- Turns an absolute multi-turn encoder from a steering ring gear, so the vehicle knows its wheel's angle. It carries no drive torque.
- Ring gear: module 3, 100 teeth, 20 degrees. Centre distance 180.
- Datum: the encoder's mounting face, measured downward along its axis. The ring gear's teeth lie from 40 to 60.
- Encoder shaft: 10 in diameter, ends at 30, with a flat from 12 on. The encoder's spigot ends at 10.
- The encoder sits on a plate with a 36 bore, whose underside is at 15.
- A bearing ring fills the space from 15 to 37 and comes within 18 of the axis.
- Steering turns ±92 degrees at 45 degrees a second.
- Greased gears, indoors. 40 a year.

The centre distance settles the tooth count: 2 x 180 / 3 - 100 = 20. At 5:1 the pinion makes about 1.3 turns each way, which a multi-turn encoder can follow.

The difficulty is the bearing ring between encoder and gear. Teeth 33 in radius cannot pass it, so they are only 12 wide and stay below it. A slim hub, 24 in diameter, rises past the ring with 6 mm of air and takes 18 mm of the shaft. The whole piece is 44 long.

An M4 set screw presses on the shaft's flat. It sits 34 above the piece's lower end, just below the plate, where a key can reach it.

I turn it from C45, ream the 10 bore right through and hob the teeth. With so little load they need no hardening. The teeth are 0.24 thinner than nominal for running clearance.

CAD program (CadQuery, mm):

```python
"""Encoder pinion. Z = 0 is its lower end, 56 below the encoder's mounting face; Z points up, toward the encoder."""

from math import acos, cos, degrees, pi, radians, sin, tan
import cadquery as cq

STEER_M = 3
STEER_TEETH = 20


def polar(r, angle):
    return r * cos(radians(angle)), r * sin(radians(angle))


BACKLASH = 0.08  # of the module, on each gear


def teeth(m, count):
    """An involute gear's outline, 20 degrees, with a tooth on +X."""
    pitch = m * count / 2
    base, tip, root = pitch * cos(radians(20)), pitch + m, pitch - 1.25 * m
    start = max(base, pitch - 0.8 * m)

    def half(r):
        roll = acos(min(base / r, 1))
        return degrees((pi / 2 - BACKLASH) * m / 2 / pitch + tan(radians(20)) - radians(20) - tan(roll) + roll)

    step, mid, foot = 360 / count, (start + tip) / 2, degrees(m * (0.38 + 1.35 / count) / root)
    outline = cq.Workplane("XY").moveTo(*polar(start, -half(start)))
    for k in range(count):
        a = step * k
        outline = (
            outline
            .threePointArc(polar(mid, a - half(mid)), polar(tip, a - half(tip)))
            .lineTo(*polar(tip, a + half(tip)))
            .threePointArc(polar(mid, a + half(mid)), polar(start, a + half(start)))
            .threePointArc(polar(root + 0.12 * m, a + step / 2 - foot), polar(root, a + step / 2))
            .threePointArc(polar(root + 0.12 * m, a + step / 2 + foot), polar(start, a + step - half(start)))
        )
    return outline.close()


ENCODER_SET_Z = 34

hub = cq.Workplane("XY").circle(12).extrude(44).faces(">Z").edges().chamfer(0.5)
bore = cq.Workplane("XY").circle(10 / 2).extrude(44)
set_hole = cq.Workplane("YZ", origin=(12, 0, ENCODER_SET_Z)).circle(4 / 2).extrude(-10)

result = teeth(STEER_M, STEER_TEETH).extrude(12).union(hub).cut(bore).cut(set_hole)
```
